The ABS skirt of an indoor robot is one 3 mm strip, bent into a ring whose ends meet at the rear with a 0.5 mm gap. Hold these ends together and flush, from the inside. The skirt runs from 25 to 246 mm above the ground there, and its outer face has a crown of R900. Just above it, the edge of the upper shell lies slightly further in.

On the inside, the sleeves of the charging contacts begin 20 mm from the gap on one side, and a mounting block bonded to the skirt begins 20 mm from it on the other. The floor plate's edge stays 7 mm behind the skirt's inner face. The joint sees only handling and knocks. One robot has one joint, so 50 a year.

A bonded strap across the back of the joint leaves the outside clean. I cut it by laser from the same 3 mm ABS as the skirt, even from its offcuts, so that one adhesive suits both and they expand alike. At 3 mm it fits in the 7 mm before the floor plate.

It is 30 mm wide: 15 mm on each side of the gap, which stays 5 mm clear of the contacts' sleeves and of the block. Over that width the R900 crown bows away by only 15² / (2 × 897) = 0.13 mm, so a flat strap will do and the glue fills the difference. It starts level with the skirt's lower edge and ends at 240 mm, 6 mm short of the top, to keep clear of the shell. The corners are rounded by 2 mm.

CAD program (OpenSCAD, mm):

```openscad
// Skirt splice, drawn lying flat: x = 0 is the joint, y the height above the ground, z the thickness.

$fn = 96;

CLEARANCE = 25;
WALL = 3;
SPLICE_W = 30;
SPLICE_TOP = 240;
CORNER_R = 2;

// A rectangle (x0, x1, y0, y1), with rounded corners.
module span(x0, x1, y0, y1, r = 0) {
    offset(r = r)
        translate([x0 + r, y0 + r])
            square([x1 - x0 - 2 * r, y1 - y0 - 2 * r]);
}

linear_extrude(height = WALL)
    span(-SPLICE_W / 2, SPLICE_W / 2, CLEARANCE, SPLICE_TOP, r = CORNER_R);
```
